This piece carries one side of a geared motor in a toy robot's frame. Datum: the middle of its row of pins; x points forward.

- Inner side: motor lug, 4.8 mm snap pins at x = 0 and 16.
- Outer side: base beam, same pins at x = -24 and 24. Lug and beam faces are 8.1 mm apart.
- Below: a plate whose top face lies 5.6 mm under the pins. Its studs, 4.8 across and 1.7 high, come up at x = -28 and -20 and should hold at about 6 N each.
- Above: the motor's round drum, its lowest point 6.0 mm over the pins at x = 8.

Pin collars, 5.9 across, sink 0.8 into each face. Stud-built pieces should also fit on top. With the robot held and its arm blocked, each lug pin carries 23 N and each beam pin 9 N. Indoor use; 200,000 a year.

The piece has to take pins from the sides and studs from below, so it is a brick, not a beam: 63.8 long, 7.9 wide and 9.6 high. Seven holes on the 8 mm pitch cover all four pins. The studs on top end 5.7 over the pins, 0.3 under the drum.

It is ABS, injection moulded. The core forms the underside, and a slide on each side forms the holes. A lug pin's 23 N on a 4.9 hole about 6 long is under 1 MPa.

Stud sockets run along the whole foot between two walls 4.77 apart, so a 4.8 stud is squeezed by 0.03. The posts between the sockets stand just clear of the studs, so the walls alone set the grip. Each hole runs in a block 6.7 wide. The gaps between the blocks are cored up to a 1.2 roof, which avoids thick lumps and sink marks there. The last gap at each end runs outward to 30.4 from the middle, as far as the socket below it, which leaves an end wall of 1.5. If it were only 1.3 wide like the others, the end beyond it would be solid, 3.2 thick against side walls of 1.6, and would sink.

The part in FreeCAD (millimetres):

```python
"""Brick. Origin at the middle of its foot, z up; the row of pins lies at z = 5.6."""

import FreeCAD as App
import Part
from FreeCAD import Vector
from math import radians, tan

PITCH = 8
DRAFT = 0.6
BEAM_W = 7.9  # along the holes
HOLE_D = 4.9  # at its waist
RECESS_D, RECESS_DEPTH, RECESS_DRAFT = 6.2, 0.8, 4
STUD_GRIP = 0.03  # a stud is held between two walls: about 6 N each
STUD_D, STUD_H, STUD_BORE = 4.8, 1.7, 3
BRICK_STUDS, BRICK_H, BRICK_HOLE_AT, BRICK_ROOF = 8, 9.6, 5.6, 1.2
BRICK_TUBE_D = 6.7
SNUG = 0.03  # play of a stud between two posts
HUB = (0, 0)
SEAT = BEAM_W / 2 - RECESS_DEPTH
BRICK_HOLES = [(k - BRICK_STUDS / 2) * PITCH for k in range(1, BRICK_STUDS)]


def rectangle(x0, x1, y0, y1, z):
    corners = [Vector(x0, y0, z), Vector(x1, y0, z), Vector(x1, y1, z), Vector(x0, y1, z)]
    return Part.makePolygon(corners + corners[:1])


def drafted(x0, x1, y0, y1, start, end, draft=DRAFT):
    """The rectangle drawn from z = start to z = end, narrowing as it goes."""
    inset = abs(end - start) * tan(radians(draft))
    foot = rectangle(x0, x1, y0, y1, start)
    top = rectangle(x0 + inset, x1 - inset, y0 + inset, y1 - inset, end)
    return Part.makeLoft([foot, top], True, True)


def post(at, d, start, end, draft=DRAFT):
    """A round boss or core pin along z, d across at its start."""
    length = abs(end - start)
    return Part.makeCone(d / 2, d / 2 - length * tan(radians(draft)), length,
                         Vector(*at, start), Vector(0, 0, 1 if end > start else -1))


def recess(at, side):
    return post(at, RECESS_D, side * BEAM_W / 2, side * SEAT, RECESS_DRAFT)


def pin_hole():
    """The room for a pin through a beam's width, with a recess at each mouth."""
    room = []
    for s in (1, -1):
        room += [post(HUB, HOLE_D, 0, s * SEAT, -DRAFT), recess(HUB, s)]
    return room[0].multiFuse(room[1:])


half, inner, clear = BRICK_STUDS * PITCH / 2 - 0.1, (STUD_D - STUD_GRIP) / 2, (STUD_D + SNUG) / 2
reach = (BRICK_STUDS - 1) * PITCH / 2 + clear
brick = drafted(-half, half, -BEAM_W / 2, BEAM_W / 2, 0, BRICK_H)

# sockets for the studs of a plate, between walls and posts
socket_depth = BRICK_HOLE_AT - BRICK_TUBE_D / 2
sockets = Part.makeBox(2 * reach, 2 * inner, socket_depth, Vector(-reach, -inner, 0))
sockets = sockets.cut([Part.makeCylinder(PITCH / 2 - clear, socket_depth, Vector(x, 0, 0)) for x in BRICK_HOLES])
brick = brick.cut(sockets)

flanks = [-reach, *[x + s * BRICK_TUBE_D / 2 for x in BRICK_HOLES for s in (-1, 1)], reach]
# cored between the tubes, and from the last tubes out to the end walls
brick = brick.cut([drafted(x0, x1, -inner, inner, socket_depth, BRICK_H - BRICK_ROOF)
                   for x0, x1 in zip(flanks[::2], flanks[1::2])])

hole = pin_hole().rotated(Vector(0, 0, 0), Vector(1, 0, 0), 90)
brick = brick.cut([hole.translated(Vector(x, 0, BRICK_HOLE_AT)) for x in BRICK_HOLES])

studs = []
for k in range(BRICK_STUDS):
    at = Vector((k - (BRICK_STUDS - 1) / 2) * PITCH, 0, BRICK_H)
    stud = Part.makeCylinder(STUD_D / 2, STUD_H, at)
    studs.append(stud.cut(Part.makeCylinder(STUD_BORE / 2, STUD_H, at)))
brick = brick.multiFuse(studs).removeSplitter()

result = brick
Part.show(result)
```
